- Hopper floor that leads 25.4 mm spheres, 24 N in all, along both sides of an auger into two chutes. 150 a year.
- Datum: x aft from the front, y from the middle, z up from the dispenser's underside.
- Chutes: 27.5 bore at (34, ±18); housing top z 107, screwed from above at x 21 and 53, y 0.
- Auger: along x at z 123, 22 mm over its crest from x 47 aft; ahead of that, past the chutes, only a 9 mm core. Its front bearing block is 23.4 × 26.4 mm, centred at z 122. Gearmotor face x 160, 7 mm pilot, M3 at y ±8.5, 1.1 N m peak.
- Front wall: x 2.5, screws (y, z) (±65, 160), (±37, 122), (±27, 112).
- Side walls: y ±86.5, screws (x, z) (40, 165), (144, 165).
- Lower panels: y ±43.5, screws z 110.7, x 20, 47, 84, 107, 143.
- Rear wall: 1.5 mm thick; its outer face leans back 30° from (x, z) (173, 144).

Spheres must reach the chutes without bridging, so the auger's lane sets the shape. From the middle, 11 mm of crest and 25.4 mm of sphere make 36.4 mm; the lane's wall stands at 38, which leaves 1.6 mm. Wings slope at 33° from the lane up to the side walls, so the last spheres on them roll in.

Behind the lane, a level top at z 144 would be a ledge 15 mm deep, from x 156 to the rear wall, and up to four spheres could stay on it. So the top there is a 30° slope, from z 144 at x 156 up to z 157 at the rear wall, and runs out to y ±62, where it meets the wings. It is 3 mm thick and open underneath, which saves a thick lump of nylon.

At the front, two raised blocks with a 14.5 mm curve stop the first sphere of each row over its chute. Between them a window takes the bearing block. The motor bolts to a 4 mm end wall.

Slopes, blocks and screw bosses in one piece suit sintered PA12, without a mould. The lane's floor is 3 mm thick. Its rounded lower corners give the panel screws 9 mm of depth, and the flanks above them are pocketed from outside to 2 mm. The floor screws are sunk 1.2 mm, so that their 2.4 mm heads pass under the auger with 0.8 mm to spare.

The part in FreeCAD (millimetres):

```python
"""Trough."""

import math
import FreeCAD as App
import Part
from FreeCAD import Vector


def sin(degrees):
    return math.sin(math.radians(degrees))


def cos(degrees):
    return math.cos(math.radians(degrees))


def tan(degrees):
    return math.tan(math.radians(degrees))


def pair(u, v):
    return [(u, -v), (u, v)]


def symmetric(half):
    """An outline from its right half."""
    return [*half, *((-p[0], *p[1:]) for p in reversed(half))]


CLEAR = {1.6: 1.9, 2.5: 2.9, 3: 3.4, 4: 4.5, 5: 5.5}
PILOT = 2.3
HOPPER_HALF = 88
HOPPER_LOW = 144
HOPPER_BACK = 173
HOPPER_SLOPE = 30
PANEL_T = 1.5
ANGLE_T = 1
HOPPER_IN, HOPPER_FRONT = HOPPER_HALF - PANEL_T, ANGLE_T + PANEL_T
BODY_HALF = 43.5
BODY_TOP = 107
TROUGH_FLOOR, FLOOR_SEAT, TROUGH_FRONT, TROUGH_BACK, TROUGH_END_T = 110, 108.8, 12, 160, 4
LANE_HALF, MOUTH_R, MOUTH_TOP = 38, 14.5, 131  # a sphere passes between the auger's crest and the wall with 1.6 to spare
WING_SCREWS, FRONT_SCREWS, FLOOR_SCREWS = [(40, 165), (144, 165)], symmetric([(65, 160), (37, 122), (27, 112)]), [(21, 0), (53, 0)]
CHEEK_TROUGH_SCREWS = [(x, 110.7) for x in (20, 47, 84, 107, 143)]
CHUTE_X = 34
CHUTE_Y = 18
CHUTE_D = 27.5
AUGER_Z = 123
AUGER_WINDOW = (-12, 12, 108.5, 135.5)
GEARMOTOR_SCREWS = pair(0, 8.5)


def across(axis, low, high):
    return {
        "x": App.Placement(Vector(low, 0, 0), App.Rotation(Vector(1, 1, 1), 120)),
        "y": App.Placement(Vector(0, high, 0), App.Rotation(Vector(1, 0, 0), 90)),
        "z": App.Placement(Vector(0, 0, low), App.Rotation()),
    }[axis]


def outline(corners):
    """A face through corners (u, v), or (u, v, radius) where they are rounded."""
    stretches = []
    for before, corner, after in zip([corners[-1], *corners], corners, [*corners[1:], corners[0]]):
        at = Vector(corner[0], corner[1], 0)
        if len(corner) < 3 or not corner[2]:
            stretches.append([at])
            continue
        back = (Vector(before[0], before[1], 0) - at).normalize()
        on = (Vector(after[0], after[1], 0) - at).normalize()
        half, radius = math.degrees(back.getAngle(on)) / 2, corner[2]
        stretches.append([
            at + back * (radius / tan(half)),
            at + (back + on).normalize() * (radius / sin(half) - radius),
            at + on * (radius / tan(half)),
        ])
    edges = []
    for this, following in zip(stretches, [*stretches[1:], stretches[0]]):
        if len(this) == 3:
            edges.append(Part.Arc(*this).toShape())
        if (following[0] - this[-1]).Length > 1e-6:
            edges.append(Part.LineSegment(this[-1], following[0]).toShape())
    return Part.Face(Part.Wire(edges))


def oblong(u0, u1, v0, v1, radius=0):
    return [(u0, v0, radius), (u1, v0, radius), (u1, v1, radius), (u0, v1, radius)]


def pad(axis, corners, start, end):
    """An outline, extruded along an axis."""
    solid = outline(corners).extrude(Vector(0, 0, abs(end - start)))
    solid.Placement = across(axis, *sorted((start, end)))
    return solid


def bosses(axis, centres, d, start, end):
    cylinders = Part.makeCompound([Part.makeCylinder(d / 2, abs(end - start), Vector(u, v, 0)) for u, v in centres])
    cylinders.Placement = across(axis, *sorted((start, end)))
    return cylinders


def holes(part, axis, centres, d, start, end):
    return part.cut(bosses(axis, centres, d, start, end)).removeSplitter()


def inside_rear(z):
    """A point (x, z) just inside the sloping wall."""
    return HOPPER_BACK + (z - HOPPER_LOW) * tan(HOPPER_SLOPE) - (PANEL_T + 0.2) / cos(HOPPER_SLOPE), z


wing, inner, nose = 173, TROUGH_BACK - TROUGH_END_T, CHUTE_X - MOUTH_R
mouth = [(TROUGH_FRONT, AUGER_WINDOW[1], 0), (nose, AUGER_WINDOW[1], 1), (nose, 27.4, MOUTH_R), (45, LANE_HALF + 1, 0), (TROUGH_FRONT, LANE_HALF + 1, 0)]

part = pad("x", symmetric([(BODY_HALF - 1, HOPPER_LOW - 1), (HOPPER_IN, wing - 1)]), inner, 200)  # fills the space between the wings behind the lane
part = part.cut(pad("y", [(inner, HOPPER_LOW), (200, HOPPER_LOW + (200 - inner) * tan(30)), (200, wing), (inner, wing)], -HOPPER_HALF, HOPPER_HALF))  # down to a slope, so that no sphere stays there
part = part.fuse(pad("x", symmetric([(BODY_HALF, BODY_TOP), (BODY_HALF, HOPPER_LOW - 1), (HOPPER_IN, wing - 2), (HOPPER_IN, wing), (BODY_HALF - 1.5, HOPPER_LOW)]), HOPPER_FRONT, 200)).removeSplitter()
part = part.common(pad("y", [(0, BODY_TOP), (TROUGH_BACK, BODY_TOP), (TROUGH_BACK, 142.8), inside_rear(151.8), inside_rear(wing), (0, wing)], -HOPPER_HALF, HOPPER_HALF)).removeSplitter()  # leaves the slope 3 thick
part = part.cut(pad("x", symmetric([(LANE_HALF, TROUGH_FLOOR, 12), (LANE_HALF, HOPPER_LOW - 3, 2), (BODY_HALF - 1.5, HOPPER_LOW + 1)]), TROUGH_FRONT, inner)).removeSplitter()
for side in (1, -1):
    part = part.fuse(pad("z", [(x, side * y, r) for x, y, r in mouth], TROUGH_FLOOR - 1, MOUTH_TOP)).removeSplitter()  # stops the row's first sphere over its chute
    part = part.fuse(bosses("y", WING_SCREWS, 7, side * (HOPPER_IN - 14), side * HOPPER_IN)).removeSplitter()
    part = holes(part, "y", WING_SCREWS, PILOT, side * (HOPPER_IN - 10), side * HOPPER_IN)
    for first, second in ((14, 82), (86, 152)):
        part = part.cut(pad("y", oblong(first, second, 115, 139, 2), side * (LANE_HALF + 2), side * BODY_HALF)).removeSplitter()
    part = holes(part, "y", CHEEK_TROUGH_SCREWS, PILOT, side * (BODY_HALF - 9), side * BODY_HALF)
part = holes(part, "z", pair(CHUTE_X, CHUTE_Y), CHUTE_D, BODY_TOP, AUGER_Z)
part = holes(part, "z", FLOOR_SCREWS, CLEAR[3], BODY_TOP, FLOOR_SEAT)
part = holes(part, "z", FLOOR_SCREWS, 6.2, FLOOR_SEAT, TROUGH_FLOOR)
part = part.cut(pad("x", oblong(*AUGER_WINDOW, 2), 0, TROUGH_FRONT + 1.5)).removeSplitter()
part = part.fuse(bosses("x", [FRONT_SCREWS[0], FRONT_SCREWS[-1]], 7, HOPPER_FRONT, TROUGH_FRONT)).removeSplitter()
part = holes(part, "x", FRONT_SCREWS, PILOT, 0, TROUGH_FRONT - 0.9)
part = holes(part, "x", [(0, AUGER_Z)], 7.4, inner, TROUGH_BACK)
part = holes(part, "x", [(y, AUGER_Z) for _, y in GEARMOTOR_SCREWS], CLEAR[3], inner, TROUGH_BACK)

result = part
Part.show(result)
```
